- Crossbar at the top of a lift mast's middle stage. It joins the rails' upper ends to the head that the lift ram pushes up.
- Datum: the centre of four M12 threads in two steel pads on the rails' backs. They are at ±272 mm across and ±45 mm in height.
- Two upright cheeks, 10 mm thick, are welded to its front face, with their inner sides at ±59 mm. They hold the chain sheaves, centred over the ram.
- The chains' pull of about 38 kN goes straight from the sheaves to the ram. What crosses this part is the stage's own weight, 2.1 kN, and up to 2.2 kN m of sideways racking between the rails.
- When the mast is down, a fixed tie lies below, its top 95 mm under the datum.
- The stage is 594 mm wide, and nothing may stand out beyond that.
- The head must come off for chain work. 150 a year.

Weight hardly matters here. Shared between the cheeks, 2.1 kN bends the bar to about 3 MPa. Racking decides, and a deep plate on edge resists it best.

I use 20 mm S355 plate, 594 mm long and 150 mm high. Its section modulus is 20 × 150² / 6 = 75,000 mm³, so 2.2 kN m gives 29 MPa. At 150 mm it stays 20 mm above the fixed tie when the mast is down.

Four 13.5 mm holes take M12 screws into the pads. Two screws at each end, 90 mm apart, resist the corner's turning, where a single one would act as a hinge. Alone they don't keep it stiff: 2.2 kN m puts 2,200 / 0.09 = 24 kN across each screw, and an M12 of class 8.8, clamping with about 40 kN, holds only some 6 kN by friction, so the plate slips in its holes. So each end has two hardened dowels, 16 mm thick and 50 mm long, with pull-out threads, between the screws and 44 mm apart. At 2,200 / 0.044 = 50 kN each they press on the plate with 156 MPa, which S355 bears. Across all the holes at one end, racking bends the plate to 39 MPa. The dowels' holes are reamed through the plate and 32 mm deep into the pad together, with the screws tight, so each head stays with its own stage. I ask the pads' designer for the same 16 mm holes, 22 mm above and below the datum. The screws go in from behind, so the whole head comes away to the rear once the dowels, the ram's screw, the chains and the hoses are off. With the mast down it can't: the cheeks reach 15 mm below the fixed tie's top, and a tie on the inner stage stands behind their upper ends. So first raise the middle stage 40 mm, which lifts the inner one 80 mm, and prop both before anything is undone. The lift sends the carrier and forks up their full 1.73 m before it moves the middle stage, and only oil holds them there. So once both stages are propped, lower the carrier to the bottom before a hose comes off.

Laser cutting gives outline and screw holes in one pass, and leaves the dowels' holes to be drilled and reamed on the stage. The front face stays plain for the cheeks' welds, and the corners are rounded to 10 mm.

The model, in FreeCAD:

```python
"""Head beam.

Heights are from the floor, with the mast down: the brief's datum is at z = 2270, on the pads' faces at x = 10.
X points forward from the plate's middle plane. CHEEK_T is this plate's thickness."""

import FreeCAD as App
import Part
from FreeCAD import Vector

LEFT, RIGHT = 1, -1
SIDES = (LEFT, RIGHT)
CLEAR = {3: 3.4, 4: 4.5, 5: 5.5, 6: 6.6, 8: 9, 10: 11, 12: 13.5, 16: 17.5}
RAIL_FLANGE = 50
RAIL_GAP = 3
CHEEK_T = 20
MAST_HALF = 350
MIDDLE_Y = MAST_HALF - (RAIL_FLANGE + RAIL_GAP)
HEAD_Z = 2160
HEAD_TOP = 2345
HEAD_SCREWS = [(s * (MIDDLE_Y - RAIL_FLANGE / 2), z) for s in SIDES for z in (2225, 2315)]
DOWEL_D = 16
HEAD_DOWELS = [(s * (MIDDLE_Y - RAIL_FLANGE / 2), z) for s in SIDES for z in (2248, 2292)]  # not laser-cut: reamed H7 together with the pads, with the screws tight


def rounds(d, points):
    return [Part.makeCylinder(d / 2, CHEEK_T, Vector(-CHEEK_T / 2, y, z), Vector(1, 0, 0)) for y, z in points]


plate = Part.makeBox(CHEEK_T, 2 * MIDDLE_Y, HEAD_TOP - (HEAD_Z + 35), Vector(-CHEEK_T / 2, -MIDDLE_Y, HEAD_Z + 35))
corners = [e for e in plate.Edges if e.BoundBox.XLength > CHEEK_T / 2]
plate = plate.makeFillet(10, corners)

result = plate.cut(rounds(CLEAR[12], HEAD_SCREWS) + rounds(DOWEL_D, HEAD_DOWELS))
Part.show(result)
```
